This upright carries the upper structure of a small driverless truck, one on each side, 200 a year. Datum: truck's middle, at ground level; x lengthwise, y outward. Its inner face is at y = 137.

- Steel floor: top at z = 23, with slots 30.3 x 3.3 at x = ±100.
- Motor, 94 across: passes through at x = 0, z = 80, and swings 8 up and down.
- Pivot pin, 12 mm: z = 38, x = -124 on both sides of the truck.
- Caster shelves: outside, z = 85 to 89, out to x = ±252; up to 700 N upward on one.
- Deck: underside z = 249.5, needs support to x = ±236; M3 screw at x = 0, y = 260.
- Column foot above it: M6 screws at x = 0 and ±130, y = 157; up to 850 N down.
- Electronics shelf: M4 screws at x = ±110, z = 161.
- Scanner units: fill |x| > 159 from z = 129 to 233.
- Cables: pass through in grommets for 20 mm holes, at x = ±60, z = 212.
- Screws under the wall's top, turned with a key from above before the deck goes on: a rubber buffer's at x = 0, y = 171, the scanner trays' at x = ±212, y = 157.

Dry halls.

Floor, pin and shelves are steel and must stay in line, so the wall is 3 mm S235, laser-cut, bent once and welded in. Two tabs drop into the floor's slots and locate it.

The motor's top reaches z = 80 + 47 + 8 = 135, so the arch ends at 140. Above it about 109 mm of wall remains. The foot's 850 N across the 142 mm arch causes about 5 MPa there.

The top is bent outward to y = 170 and takes M6 clinch nuts under the foot. A 30 mm tongue runs on to y = 267 for the deck's screw. Below, the wall reaches x = ±252 to hold the caster shelves. It narrows to ±158 beside the scanner units and runs out again above them, as a strip under the deck's ends. The pivot hole is cut at both +124 and -124, so one piece, turned end for end, serves both sides.

CAD program (build123d, mm):

```python
"""Side wall."""

from collections import namedtuple
from build123d import *

SKIN = 1.5
DECK_Z = 251
DECK_UNDER = DECK_Z - SKIN
DECK_HEM_Z = 234  # lower edge of the deck's flanges
DECK_SCREW = 260
CLINCH_HOLE = {3: 4.2, 4: 5.4, 6: 8.7}  # for clinch nuts and standoffs, by thread
FLOOR_Z = 20  # ground clearance
PLATE = 3  # chassis plate
FLOOR_TOP = FLOOR_Z + PLATE
WALL_IN, WALL_END, WALL_TOE, WALL_TOE_Z, WALL_FLANGE = 137, 158, 252, 100, 170
WALL_OUT = WALL_IN + PLATE
ARCH_W, ARCH_Z = 142, 140  # way of the motor through the wall
TAB_X, TAB_L = 100, 30
TONGUE_W, TONGUE_END = 30, 267  # tabs under the deck screws
HORN_X = 236  # the wall's top runs on over the scanner module and carries the deck's end
WALL_GROMMET_X, WALL_GROMMET_Z = 60, 212
RIB_TOP = 240
TRAY_POSTS = ((212, 157), (244, 157))
ESHELF_SCREW_X = 110
ESHELF_SCREW_Z = 161
ARM_IN = 158
ARM_T = 26
ARM_L = 124
PIVOT_Z = 38  # low, so that thrust and braking change the tyre's load by only 0.3 of their force
ARM_MID = ARM_IN + ARM_T / 2
EDGE = 0.5  # lead-in on turned edges
POST = 130
FOOT_SCREW_Y = 157
UP, DOWN = (Align.CENTER, Align.CENTER, Align.MIN), (Align.CENTER, Align.CENTER, Align.MAX)
CUT = Mode.SUBTRACT
X, Y, Z = Vector(1, 0, 0), Vector(0, 1, 0), Vector(0, 0, 1)
BOTH = (-1, 1)
PITCH = {3: 0.5, 4: 0.7, 5: 0.8, 6: 1, 8: 1.25, 10: 1.5}
CORE = {3: 2.5, 4: 3.3, 5: 4.2, 6: 5, 8: 6.8, 10: 8.5}
CLEAR = {3: 3.4, 4: 4.5, 5: 5.5, 6: 6.6, 8: 9, 10: 11}
SINK = {3: 6.5, 4: 8.6, 5: 10.2, 8: 18}  # DIN 965 heads with their rims; M8: ISO 10642
Holes = namedtuple("Holes", "places d depth kind", defaults=["plain"])  # kind: plain, sunk, reamed, tapped, blind (tapped), eased (tapped, with a wide mouth), socket (blind), seat (blind, reamed)


def aim(at, z, x=None):
    """A place whose z points along z."""
    return Location(Plane(at, x_dir=x, z_dir=z))


def pilot_depth(holes):
    """A blind thread is drilled three pitches deeper than it is tapped."""
    return holes.depth + 3 * PITCH[holes.d]


def drill(*patterns):
    for holes in patterns:
        with Locations(*holes.places):
            Cylinder((CLEAR[holes.d] if holes.kind == "sunk" else holes.d) / 2, holes.depth, align=DOWN, mode=CUT)
            if holes.kind == "sunk":
                Cone(CLEAR[holes.d] / 2, SINK[holes.d] / 2, (SINK[holes.d] - CLEAR[holes.d]) / 2, align=DOWN, mode=CUT)
            if holes.kind == "eased":
                Cone(holes.d / 2, holes.d / 2 + EDGE, EDGE, align=DOWN, mode=CUT)
            if holes.kind == "blind":
                Cylinder(CORE[holes.d] / 2, pilot_depth(holes), align=DOWN, mode=CUT)
                with Locations((0, 0, -pilot_depth(holes))):
                    Cone(0, CORE[holes.d] / 2, 0.3 * CORE[holes.d], align=DOWN, mode=CUT)
            if holes.kind in ("socket", "seat"):
                with Locations((0, 0, -holes.depth)):
                    Cone(0, holes.d / 2, 0.3 * holes.d, align=DOWN, mode=CUT)


def block(xs, ys, zs, mode=Mode.ADD):
    with Locations((min(xs), min(ys), min(zs))):
        Box(*(abs(b - a) for a, b in (xs, ys, zs)), align=Align.MIN, mode=mode)


def disc(d, z0, z1, mode=Mode.ADD, at=((0, 0),)):
    with Locations(*[(x, y, min(z0, z1)) for x, y in at]):
        Cylinder(d / 2, abs(z1 - z0), align=UP, mode=mode)


def along_x(sketch, x0, x1, mode=Mode.ADD):
    extrude(Plane.YZ.offset(x0) * sketch, amount=x1 - x0, dir=X, mode=mode)


def along_y(sketch, y0, y1, mode=Mode.ADD):
    extrude(Plane.XZ.offset(-y0) * sketch, amount=y1 - y0, dir=Y, mode=mode)


def polygon(*points):
    with BuildSketch() as shape:
        Polygon(*points, align=None)
    return shape.sketch


def symmetric(*points):
    """An outline from its half at +x."""
    return polygon(*points, *[(-x, y) for x, y in reversed(points)])


def rounded(w, h, r, at=((0, 0),)):
    with BuildSketch() as shape:
        with Locations(*at):
            RectangleRounded(w, h, r)
    return shape.sketch


def bent(points, thick, radius=None):
    """Section of bent sheet along its middle line; the inside radius is one thickness unless given."""
    with BuildSketch() as section:
        with BuildLine():
            FilletPolyline(*points, radius=(radius or thick) + thick / 2)
        trace(line_width=thick)
    return section.sketch.clean()


WALL_SHELF_HOLES = Holes([aim((s * ESHELF_SCREW_X, WALL_OUT, ESHELF_SCREW_Z), Y) for s in BOTH], CLEAR[4], PLATE)
WALL_FOOT_HOLES = Holes([aim((x, FOOT_SCREW_Y, DECK_UNDER), Z) for x in (-POST, 0, POST)], CLINCH_HOLE[6], PLATE)
WALL_DECK_HOLE = Holes([aim((0, DECK_SCREW, DECK_UNDER), Z)], CLINCH_HOLE[3], PLATE)
WALL_HOLES = [WALL_FOOT_HOLES, WALL_DECK_HOLE]
WALL_GROMMETS = [aim((s * WALL_GROMMET_X, WALL_OUT, WALL_GROMMET_Z), Y) for s in BOTH]

top, tab = DECK_UNDER - PLATE / 2, FLOOR_Z + 0.5
with BuildPart() as wall:
    along_y(symmetric((TAB_X - TAB_L / 2, FLOOR_TOP), (TAB_X - TAB_L / 2, tab), (TAB_X + TAB_L / 2, tab), (TAB_X + TAB_L / 2, FLOOR_TOP),
                      (WALL_TOE, FLOOR_TOP), (WALL_TOE, WALL_TOE_Z), (WALL_END, WALL_TOE_Z), (WALL_END, DECK_HEM_Z), (HORN_X, DECK_HEM_Z), (HORN_X, RIB_TOP)), WALL_IN, WALL_OUT)
    along_x(bent([(WALL_IN + PLATE / 2, RIB_TOP), (WALL_IN + PLATE / 2, top), (WALL_FLANGE, top)], PLATE), -HORN_X, HORN_X)
    block((-TONGUE_W / 2, TONGUE_W / 2), (WALL_FLANGE, TONGUE_END), (DECK_UNDER - PLATE, DECK_UNDER))
    along_y(rounded(ARCH_W, 2 * ARCH_Z, 20), WALL_IN, WALL_OUT, CUT)
    disc(8, DECK_UNDER - PLATE, DECK_UNDER, CUT, [(0, ARM_MID)] + [(s * TRAY_POSTS[0][0], TRAY_POSTS[0][1]) for s in BOTH])  # a key reaches buffer and tray screws through these
    drill(Holes([aim((s * ARM_L, WALL_OUT, PIVOT_Z), Y) for s in BOTH], 12.2, PLATE), Holes(WALL_GROMMETS, 20, PLATE), WALL_SHELF_HOLES, *WALL_HOLES)

result = wall.part
```
